The stem lifts and pushes a valve's gate through 58 mm without turning. Datum: underside of its head, gate shut, z up.
- Gate: two facing pockets, floors 24 mm apart, 9.5 mm high and 41 mm wide. Above them, cut into disc backs that stand 8 mm apart, is a throat 22 mm wide.
- Back seat: a 45° cone in the bonnet, 21.5 mm across at z = 80.4, narrowing to a 19 mm hole. It ends the upward travel.
- Packing for an 18 mm shaft: z = 92.4 to 106.4. The gland above it ends at z = 129.9.
- Drive nut: Tr18x4, left hand, from z = 200.9 to 225.4.

The top must stay below z = 279 and show above the nut, which ends at z = 228. Thrust reaches 4 kN, and the thread tries to turn the stem with about 8 Nm. Hot water or steam inside; rust would ruin the packing. Make 6,000 a year.

Rust resistance and a hard, smooth shaft point to 420 stainless, quenched and tempered, with the packing length ground. The head is 34 mm on an 18 mm shank; cut from solid, over 70% of the shank's bar would be chips. I upset the head on bar, anneal it, and then turn the rest.

The head is 9 mm high, which leaves 0.5 mm of float in the pockets. Flats 22.8 mm apart bear on the pocket floors and stop it turning. A 22 mm neck above ends in a 45° cone, which reaches 21.5 mm across at z = 22.4 and so meets the back seat after exactly 58 mm.

The plain length runs to z = 131, so the thread never reaches the packing and stays above the gland when shut. After a 6 mm run-out the thread goes from 137 to the top at 245. That keeps the nut fully engaged at both ends of the stroke and leaves 17 mm showing when shut.

The model, in build123d:

```python
"""Stem. Its origin is the underside of the head."""

from math import radians, tan
from build123d import *

PLAY = 0.1  # the run-out is cut this much below the thread's root, on the radius
TOP_T = 14
TOP_Z = 65.5
LAND_H = 2
JOINT_Z = TOP_Z + TOP_T + LAND_H
GASKET_FITTED = 0.92
BACK_SEAT_D = 21.5
ROOF = 11
STROKE = 58
HEAD_D, HEAD_FLATS, HEAD_H, HEAD_Z, HEAD_NECK_D, HEAD_FILLET = 34, 22.8, 9, 13, 22, 1
STEM_D = 18
PITCH = 4
ROOT_D = 13.5
THREAD_TIP = 1.4
FLANK = 15
STEM_L, STEM_CHAMFER = 245, 1.5
THREAD_L, RUN_OUT = 108, 6
BONNET_Z = JOINT_Z + GASKET_FITTED
SHOULDER = BONNET_Z + ROOF - (HEAD_NECK_D - BACK_SEAT_D) / 2 - STROKE - HEAD_Z  # along the stem: the cone that meets the back seat
SHANK = SHOULDER + (HEAD_NECK_D - STEM_D) / 2


def turned(points):
    """A solid of revolution from its half section in the XZ plane; a third number rounds that corner."""
    with BuildPart() as solid:
        with BuildSketch(Plane.XZ) as half:
            Polygon(*[point[:2] for point in points], align=None)
            for x, z, radius in (point for point in points if len(point) == 3):
                fillet(half.vertices().sort_by_distance((x, z))[0], radius)
        revolve()
    return solid.part


def thread_grooves(root_d, crest_d, start, turns):
    """The trapezoidal groove, a turn at a time, upward from the height start."""
    root, past = root_d / 2, crest_d / 2 + (0.2 if crest_d > root_d else -0.2)
    tip, mouth = THREAD_TIP / 2, THREAD_TIP / 2 + abs(past - root) * tan(radians(FLANK))
    with BuildPart() as groove:
        with BuildLine():
            Helix(PITCH, PITCH, root, lefthand=True)
        with BuildSketch(Plane.XZ):
            Polygon((root, -tip), (past, -mouth), (past, mouth), (root, tip), align=None)
        sweep(is_frenet=True)
    return [Pos(Z=start + k * PITCH) * groove.part for k in range(turns)]


r, start = STEM_D / 2, STEM_L - THREAD_L
with BuildPart() as stem:
    add(turned([(0, 0), (HEAD_D / 2, 0), (HEAD_D / 2, HEAD_H), (HEAD_NECK_D / 2, HEAD_H, HEAD_FILLET),
                (HEAD_NECK_D / 2, SHOULDER), (r, SHANK, HEAD_FILLET), (r, start - RUN_OUT), (ROOT_D / 2 - PLAY, start - RUN_OUT),
                (ROOT_D / 2 - PLAY, start), (r, start), (r, STEM_L - STEM_CHAMFER), (r - STEM_CHAMFER, STEM_L), (0, STEM_L)]))
    Box(HEAD_FLATS, 2 * HEAD_D, 3 * STEM_L, mode=Mode.INTERSECT)
    for groove in thread_grooves(ROOT_D, STEM_D, start - PITCH / 2, THREAD_L // PITCH + 1):
        add(groove, mode=Mode.SUBTRACT, clean=False)

result = stem.part
```
